When a robot's hinged deck is open for service, a flat stay props it up, and this lug gives the stay its fixing under the deck. The deck is 5 mm thick; above it a rail offers two M4 threads, 20 mm apart in a fore-and-aft line 7 mm inboard of the hull side's inner face. The stay is 3 mm thick, lies against that face when parked, and takes one M4 screw halfway between those threads, 6 mm below the deck's underside. It may push with 100 N. One lug goes into each of the 100 robots a year, inside the sealed hull.

The lug has two jobs at right angles: screws up into the rail, and a thread sideways for the stay. A small milled block does both, and a bent tab would offer too little thread. It is 6061, 30 x 10 x 10 mm, left bare as it stays dry.

Its outer face lies 3 mm inside the hull's side, in the plane of the parked stay, so the stay swings up flat against it. The two upright holes clear M4 screws that clamp lug, deck and rail together. The stay's thread runs right through the block between them, with 5.7 mm of metal to each hole. Its M4 screw sees 100 N over about 7.7 mm², or 13 MPa in shear.

CAD program (FreeCAD, mm):

```python
"""Stay lug. z = 0 is the deck's underside; x runs outward from the robot's middle, with the hull side's inner face at x = 90, and y rearward from the hull's middle."""

import FreeCAD as App
import Part
from FreeCAD import Vector

CLEAR = {2: 2.4, 2.5: 2.9, 3: 3.4, 4: 4.5, 5: 5.5, 6: 6.6, 8: 9}  # ISO 273, medium
SIDE_T = 8
HULL_HALF = 98
INSIDE_HALF = HULL_HALF - SIDE_T
HANDLE_X = 83
DECK_RAIL_SCREW = -85
ACCESSORY_HOLES = (-65, -45, 14, 34, 54)
LUG_W, LUG_H, LUG_SCREWS = 10, 10, [(HANDLE_X, DECK_RAIL_SCREW), (HANDLE_X, ACCESSORY_HOLES[0])]
LUG_Y = (DECK_RAIL_SCREW + ACCESSORY_HOLES[0]) / 2
STAY_T = 3

face = INSIDE_HALF - STAY_T
y0, y1 = LUG_SCREWS[0][1] - 5, LUG_SCREWS[1][1] + 5
lug = Part.makeBox(LUG_W, y1 - y0, LUG_H, Vector(face - LUG_W, y0, -LUG_H))
upright = [e for e in lug.Edges if e.BoundBox.ZLength > LUG_H / 2]
lug = lug.makeFillet(2, upright)

holes = [Part.makeCylinder(CLEAR[4] / 2, LUG_H + 2, Vector(x, y, -LUG_H - 1)) for x, y in LUG_SCREWS]
holes.append(Part.makeCylinder(4 / 2, LUG_W + 2, Vector(face - LUG_W - 1, LUG_Y, -LUG_H / 2 - 1), Vector(1, 0, 0)))

result = lug.cut(holes)
Part.show(result)
```
